This is the last length of walk-on floor in the trough of a robot track.

- Datum: trough centre line (x) and the plate's near end (y). The next plate ends 2 mm before it.
- Trough: 420 mm wide. Free length 1,450 mm.
- Supports, all level: 30 mm wide at y = 225, 505, 785 and 1,345; one up to y = 7; one from 1,027 to 1,127.
- M6 threads in the supports at y = 225, 785, 1,345 and x = -192, -130, 36, 88, 142.
- Cable-chain guides lie flat along x = -160 to -112 and 18 to 66. Cable holders stand at the screws at x = 88 and 142.
- Load: a 100 kg fitter, anywhere. He must not slip.
- 60 a year.

A foot midway in the widest gap, 250 mm, gives 1,000 x 250 / 4 = 62.5 Nm. In 3 mm sheet that is about 100 MPa if the full width carries it. But a foot at the plate's edge bends only some 175 mm of it: its own 100 mm and about 75 mm beside it. That makes 62,500 / (175 x 3 x 3 / 6), about 240 MPa, and DC01 can yield from 140 MPa. So DC01 will not do: the 3 mm sheet must be S355MC, which yields at 355 MPa or more, with a load test on the first one.

The sheet is sheared to 414 x 1,375 mm. That leaves 3 mm to each beam and ends the plate just past its last support.

Rolled tread plate would put its pattern under the guides and holders. The turret press that punches the fifteen 7 mm holes can instead emboss the grip where it is wanted: slanted bars 1.2 mm high, in columns that miss both guide strips and skip every screw.

CAD program (FreeCAD, mm):

```python
"""Far tread plate."""

import FreeCAD as App
import Part
from FreeCAD import Vector


def grid(xs, ys):
    return [(x, y) for x in xs for y in ys]


def pair(half, middle=0):
    return (middle - half, middle + half)


tread_w = 414
tread_t = 3
tread_screw_x = (-192, 142)
tread_bore = 7
far_fix, far_tread_len = (225, 785, 1345), 1375
lentil_len, lentil_w, lentil_h, lentil_dx, lentil_dy = 26, 4, 1.2, 34, 54
chain_x, chain_screw = -47, 83
guide_x = pair(chain_screw, chain_x)
comb_screw_x = (88, tread_screw_x[1])
far_trough_x = (tread_screw_x[0], *guide_x, *comb_screw_x)
far_tread_holes = grid(far_trough_x, far_fix)


def lentils(length, holes):
    """The place and slant of each lentil of a tread plate; none stands at a screw or under a cable comb."""
    spots = [(chain_x + lentil_dx * column, 59 + lentil_dy * (row + column % 2 / 2), 45 if column % 2 else -45)
             for column in (-4, -1, 0, 1, 4, 5, 6) for row in range(round((length - 90) / lentil_dy))]
    return [(x, y, angle) for x, y, angle in spots if all(abs(x - u) > 24 or abs(y - v) > 20 for u, v in holes)]


def rectangle(length, width, z):
    x, y = length / 2, width / 2
    return Part.makePolygon([Vector(-x, -y, z), Vector(x, -y, z), Vector(x, y, z), Vector(-x, y, z), Vector(-x, -y, z)])


length = far_tread_len
holes = far_tread_holes

# embossed, where stock tread plate is rolled
lentil = Part.makeLoft([rectangle(lentil_len + 2 * lentil_h, lentil_w + 2 * lentil_h, 0),
                        rectangle(lentil_len, lentil_w, lentil_h)], True, True)

plate = Part.makeBox(tread_w, length, tread_t, Vector(-tread_w / 2, 0, 0))
plate = plate.cut([Part.makeCylinder(tread_bore / 2, tread_t + 2, Vector(x, y, -1)) for x, y in holes])

dents = [lentil.rotated(Vector(0, 0, 0), Vector(0, 0, 1), angle).translated(Vector(x, y, 0))
         for x, y, angle in lentils(length, holes)]
plate = plate.fuse([dent.translated(Vector(0, 0, tread_t)) for dent in dents]).removeSplitter()
plate = plate.cut(dents)

result = plate
Part.show(result)
```
